Stiffener for the lift-off hatch over a drone's engine. It is bonded inside the hatch, carries its magnets and pins, and rests on two rails. Datum: aircraft centre; x left, y aft, z up.

- Rails' top at z 372. At z 376 the hatch's inner faces stand about 97 from the centre plane at y 356 and about 82 at y 615; they widen downward.
- Magnets of 10 mm in the rails at y 375, 465 and 560 on both sides, centred 10 inside the hatch's face. Pin holes on the same lines, left at y 420, right at y 515.
- Engine and drive, centred on x 0, z 358: fan housing 99 across, y 347 to 378; generator and clutch up to 74 across, to y 510; hub 26 across, y 513 to 535; coupling 56 across, y 535 to 549; shaft 18 across, y 549 to 593; hub 32 across, y 593 to 617; coupling 56 across behind it. Throttle and air filter, on the left at y 378 to 417, reach x 64 and z 384. The engine moves on rubber mounts, and the front coupling with it, by up to 4.3; the rear coupling stays in place.
- Warm engine bay.
- Yearly need 24.

Most of the drive stands higher than the rails, so a closed ring would strike the fan housing. What remains is an H: two sills 22 wide along the hatch's sides, and one bar between them.

The bar can only cross where the drive is slim. From y 549 to 593 there is just the 18 mm shaft, whose top is at z 367. I put the bar at y 568 to 584, where its underside at z 372 clears the shaft by 5 at rest, and by 2 when the engine rises 4.3 on its mounts. It keeps the hatch's sides at their distance while it is off the aircraft.

Flat and thin, it is laser-cut from 4 mm plywood, which glues well to the hatch. Six holes of 10.2 take the magnets. Two pins are glued in holes of 4.1, a close fit, so that they stand upright; the play belongs in the rails. At their top the outer edges follow the hatch's inner curve, less a glue line. They are cut square and the hatch widens below, so thickened epoxy fills a wedge there, up to about 2 wide.

CAD program (FreeCAD, mm):

```python
"""Rear hatch ring.

x and y run from the aircraft's centre; z = 0 is the plate's mid-plane, which stands at z 374 in the aircraft.
"""

import math
import FreeCAD as App
import Part
from FreeCAD import Vector

BOND = 0.12  # epoxy line between a skin and what it covers
FIT = 0.2  # a laser-cut hole over the magnet that is bonded in it
SIDES = (1, -1)


def evenly(first, last, count):
    return [first + (last - first) * k / (count - 1) for k in range(count)]


def circles(d, points):
    """Cutters for round holes through the ring."""
    return [Part.makeCylinder(d / 2, 2 * RING_T, Vector(x, y, -RING_T)) for x, y in points]


def smooth(points):
    """A spline whose points are evenly spaced in its parameter."""
    curve = Part.BSplineCurve()
    curve.interpolate(Points=points, Parameters=[float(k) for k in range(len(points))])
    return curve.toShape()


def through(rows, keys, key):
    """The row at key, on curves that pass through the given rows and never overshoot them."""
    k = min(max(sum(other <= key for other in keys) - 1, 0), len(keys) - 2)

    def rate(j):
        return [(b - a) / (keys[j + 1] - keys[j]) for a, b in zip(rows[j], rows[j + 1])]

    def slope(j):
        return [2 * p * q / (p + q) if p * q > 0 else 0 for p, q in zip(rate(max(j - 1, 0)), rate(min(j, len(keys) - 2)))]

    h = keys[k + 1] - keys[k]
    t = (key - keys[k]) / h
    return [(1 + 2 * t) * (1 - t) ** 2 * a + t * (1 - t) ** 2 * h * p + t * t * (3 - 2 * t) * b + t * t * (t - 1) * h * q
            for a, b, p, q in zip(rows[k], rows[k + 1], slope(k), slope(k + 1))]


def plate(outline, thickness):
    """A flat piece, centred on its outline's plane."""
    return outline.translated(Vector(0, 0, -thickness / 2)).extrude(Vector(0, 0, thickness))


HULL = [
    (-1349, 313, 0, 0, 313, 0, 313, 0, 313, 0, 313),
    (-1332, 335, 9, 18, 330, 25, 320, 32, 303, 17, 287),
    (-1280, 376, 15, 32, 363, 48, 335, 60, 293, 38, 248),
    (-1170, 459, 22, 49, 431, 76, 368, 96, 287, 66, 231),
    (-1060, 507, 30, 66, 473, 96, 388, 114, 286, 77, 233),
    (-950, 519, 32, 70, 484, 102, 393, 120, 288, 81, 233),
    (-700, 492, 33, 72, 464, 103, 388, 121, 291, 83, 231),
    (-450, 458, 38, 76, 443, 104, 379, 121, 293, 85, 207),
    (-370, 452, 56, 90, 438, 106, 378, 121, 292, 91, 195),
    (-300, 452, 88, 112, 436, 106, 380, 121, 292, 104, 174),
    (-230, 451, 124, 138, 431, 104, 384, 120, 292, 96, 172),
    (-160, 446, 150, 160, 422, 102, 388, 120, 292, 92, 171),
    (-70, 431, 150, 160, 406, 102, 376, 120, 292, 92, 168),
    (60, 431, 150, 160, 406, 102, 376, 118, 292, 92, 166),
    (200, 433, 138, 150, 409, 100, 376, 116, 292, 92, 171),
    (300, 423, 90, 106, 408, 103, 368, 114, 294, 101, 174),
    (400, 415, 56, 85, 403, 101, 362, 108, 298, 80, 197),
    (550, 405, 46, 81, 394, 95, 358, 100, 304, 70, 221),
    (700, 403, 44, 76, 394, 88, 362, 91, 312, 62, 242),
    (780, 404, 38, 75, 411, 87, 372, 86, 320, 61, 249),
    (850, 410, 27, 83, 471, 75, 387, 82, 326, 60, 258),
    (890, 414, 24, 92, 493, 79, 403, 80, 330, 60, 264),
    (950, 416, 22, 92, 496, 82, 406, 78, 334, 62, 272),
    (1000, 414, 22, 89, 491, 81, 403, 76, 338, 62, 285),
    (1060, 410, 22, 81, 460, 69, 396, 72, 342, 61, 306),
]
NOSE_Y = HULL[0][0]
HULL_KEYS = [math.sqrt(row[0] - NOSE_Y) for row in HULL]
HULL_WALL = 1.9
INSIDE = HULL_WALL + BOND
DRAFT = 0.03  # slope of deck and keel at the parting


def hull_polygon(y):
    """The polygon that guides the half section at y, from deck to keel."""
    _, deck, crown, sx, sz, wx, wz, cx, cz, bilge, keel = through(HULL, HULL_KEYS, math.sqrt(max(y - NOSE_Y, 0)))
    return [(0, deck), (crown, deck - DRAFT * crown), (sx, sz), (wx, wz), (cx + (wx - cx) * 0.1, cz + (wz - cz) * 0.2), (cx, cz),
            (cx + (bilge - cx) * 0.15, cz + (keel - cz) * 0.25), (bilge, keel + DRAFT * bilge), (0, keel)]


def hull_skin(y, u):
    """x and z of the outer skin; u runs from 0 on the deck over 4 at the chine to 6 at the keel."""
    knots, k = [0, 0, 0, 0, 1, 2, 3, 4, 5, 6, 6, 6, 6], min(max(int(u), 0), 5)
    d = hull_polygon(y)[k:k + 4]
    for r in (1, 2, 3):
        for j in range(3, r - 1, -1):
            t = (u - knots[j + k]) / (knots[j + k + 4 - r] - knots[j + k])
            d[j] = (d[j - 1][0] + (d[j][0] - d[j - 1][0]) * t, d[j - 1][1] + (d[j][1] - d[j - 1][1]) * t)
    return d[3]


def hull_point(y, u, depth):
    """x and z at station y of the surface that lies depth under the skin."""
    def sunk(at):
        (x, z), (xu, zu), (xy, zy) = hull_skin(at, u), hull_skin(at, u + 1e-4), hull_skin(at + 1e-3, u)
        normal = (zu - z, ((xu - x) * (zy - z) - (zu - z) * (xy - x)) / 1e-3, x - xu)
        return [p + depth * n / math.hypot(*normal) for p, n in zip((x, at, z), normal)]

    at = y
    for _ in range(4):
        at = max(at + y - sunk(at)[1], NOSE_Y + 0.01)
    x, _, z = sunk(at)
    return x, z


def hull_where(y, z, depth):
    """The point of the section at height z."""
    low, high = 0, 6
    for _ in range(18):
        u = (low + high) / 2
        point = hull_point(y, u, depth)
        low, high = (u, high) if point[1] > z else (low, u)
    return point


# The rear hatch
SILL, WALL = 372, 1.7
RING_YS = (356, 615)
MAGNET_YS, PIN_YS = (375, 465, 560), (420, 515)
RING_T, RING_W = 4, 22
MAGNET_D, HATCH_PIN_D = 10, 4  # magnets of grade SH, good to 150 C; a pair holds 22 N


def ring_points(ys):
    """Places along the middle of the hatch's port sill."""
    return [(round(hull_where(y, SILL + RING_T, INSIDE)[0] - RING_W / 2 + 1), y) for y in ys]


def magnet_points():
    return [(s * x, y) for x, y in ring_points(MAGNET_YS) for s in SIDES]


def pin_points():
    return [(s * x, y) for (x, y), s in zip(ring_points(PIN_YS), SIDES)]


def outline(limits, inset):
    """The face between the skin's two sides, drawn in by inset."""
    edge = [Vector(hull_where(y, SILL + RING_T, WALL + BOND / 2)[0] - inset, y, 0)
            for y in evenly(*limits, round((limits[1] - limits[0]) / 25) + 2)]
    other = [Vector(-p.x, p.y, 0) for p in edge]
    return Part.Face(Part.Wire([smooth(edge), Part.makeLine(edge[-1], other[-1]),
                                smooth(other[::-1]), Part.makeLine(other[0], edge[0])]))


def ring(ys, openings, pin_hole):
    """A plywood ring that lies level inside the skin, with its magnets' and pins' holes."""
    cutters = [plate(outline(limits, RING_W), 2 * RING_T) for limits in openings]
    cutters += circles(MAGNET_D + FIT, magnet_points())
    cutters += circles(pin_hole, pin_points())
    return plate(outline(ys, 0), RING_T).cut(cutters)


result = ring(RING_YS, [(345, 568), (584, 626)], HATCH_PIN_D + 0.1)
Part.show(result)
```
